The cap closes the top of a small outrunner motor's rotor and carries a drone propeller. Heights are from the motor's mounting face. A steel ring with a 22.6 mm bore and 24.6 mm outside hangs below the cap, its top at 8.5 mm; inside it are fourteen magnets, 3.7 mm wide and 1.1 mm thick, with their tops at 7.8 mm, which must be evenly spaced. The shaft has a shoulder at 8.0 mm and a 2.01 mm neck above it. The stator inside stands still; its radius is 10 mm and its coils reach a height of 8.8 mm. The propeller sits on a flat at 11.3 mm and is held by two M2 screws 5 mm apart. Expect 0.06 N m and 7.4 N of pull at 28,000 rpm, and up to 50,400 rpm when the motor runs without its propeller on a full pack (3000 rpm/V, 16.8 V); the coils need cooling air from above. 6,000 a year.

At up to 50,400 rpm the cap must be light, true and open to air. I turn it from 7075-T6 bar so that the bore and the ring's seat run true, then mill the openings and anodise it with the bore and the spigot masked. A film 0.01 mm thick would close the bore by about 0.01 mm and double the press on the shaft.

- **Ring seat:** a spigot of 22.64 mm is 0.04 mm tight in the ring and 2.7 mm long.
- **Magnet spacing:** fourteen pockets, 3.8 mm wide, cut the spigot's lower 2 mm into fingers. The fingers set the magnets' pitch without a jig.
- **Coils:** the recess roof is at 9.1 mm, 0.3 mm above them.
- **Air:** four wide and four narrow windows leave eight spokes 1.6 mm wide. The spokes thin from about 2 mm at the hub to 0.8 mm at the rim, as the bending does.
- **Hub:** it is 3.3 mm deep, for the two M2 threads. Only 0.5 mm of metal is left between each thread and the 2.0 mm shaft bore, so the press is just 0.01 mm, with retaining compound.

The part in CadQuery (millimetres):

```python
"""Bell cap."""

import math
import cadquery as cq

M2 = 2
MOTOR_H, BELL_D = 11.3, 24.6
STATOR_H = 4
STATOR_Z = 3.7
TUBE_TOP = STATOR_Z + STATOR_H
WASHER_T = 0.3
RING_Z = 2.9
RING_H = 5.6
RING_BORE = 22.6
RING_PRESS = 0.04  # the ring is pressed over the cap's spigot and fingers, with retaining compound
MAGNETS = 14
MAGNET_W = 3.7
FINGER_Z, POCKET_W = 5.8, MAGNET_W + 0.1  # the cap's fingers space the magnets and key them to it
HUB_Z, SPIGOT_Z, RIM_Z, SEAT_D = TUBE_TOP + WASHER_T, 7.8, 9.4, 9.2
RECESS_Z, RECESS_R = 9.1, 10.4  # room for the coils under the spokes
SPOKE_W, SPOKE_ANGLE, WINDOW_IN, WINDOW_R, NOTCH_Z = 1.6, 16, 5.5, 0.8, 9
NECK_D = 2
PROP_SCREW_PITCH = 5


def cap_windows():
    """One of the four wide windows and one of the four narrow notches between the cap's spokes."""
    def wedge(half_angle, start, end):
        half = lambda x: x * math.tan(math.radians(half_angle)) - SPOKE_W / 2 / math.cos(math.radians(half_angle))
        return [(start, -half(start)), (end, -half(end)), (end, half(end)), (start, half(start))]
    plane = cq.Workplane("XY", origin=(0, 0, NOTCH_Z))
    height = MOTOR_H - NOTCH_Z
    wide = (
        plane.polyline(wedge(45 - SPOKE_ANGLE, WINDOW_IN, BELL_D / 2)).close().extrude(height)
        .intersect(plane.circle(RECESS_R - 0.2).extrude(height))
        .edges("|Z").fillet(WINDOW_R)
    )
    narrow = (
        plane.polyline(wedge(SPOKE_ANGLE, WINDOW_IN + 0.3, BELL_D / 2 + 2)).close().extrude(height)
        .edges("|Z").fillet(WINDOW_R)
    )
    return wide, narrow


spigot = (RING_BORE + RING_PRESS) / 2
wide, narrow = cap_windows()
cap = (
    cq.Workplane("XZ")
    .polyline([(NECK_D / 2, HUB_Z), (SEAT_D / 2, HUB_Z), (SEAT_D / 2, RECESS_Z), (RECESS_R, RECESS_Z), (RECESS_R, FINGER_Z), (spigot, FINGER_Z), (spigot, RING_Z + RING_H),
               (BELL_D / 2, RING_Z + RING_H), (BELL_D / 2, RIM_Z), (SEAT_D / 2, MOTOR_H), (NECK_D / 2, MOTOR_H)])
    .close()
    .revolve(360, (0, 0, 0), (0, 1, 0))
)
pockets = (
    cq.Workplane("XY", origin=(0, 0, FINGER_Z))
    .polarArray(RECESS_R, 0, 360, MAGNETS)
    .rect(3, POCKET_W)
    .extrude(SPIGOT_Z - FINGER_Z)
)
cap = cap.cut(pockets)
for angle in (0, 90, 180, 270):
    cap = cap.cut(wide.rotate((0, 0, 0), (0, 0, 1), angle + 45))
    cap = cap.cut(narrow.rotate((0, 0, 0), (0, 0, 1), angle))
screws = cq.Workplane("XY").rarray(PROP_SCREW_PITCH, 1, 2, 1).circle(M2 / 2).extrude(2 * MOTOR_H)
cap = cap.cut(screws)

result = cap
```
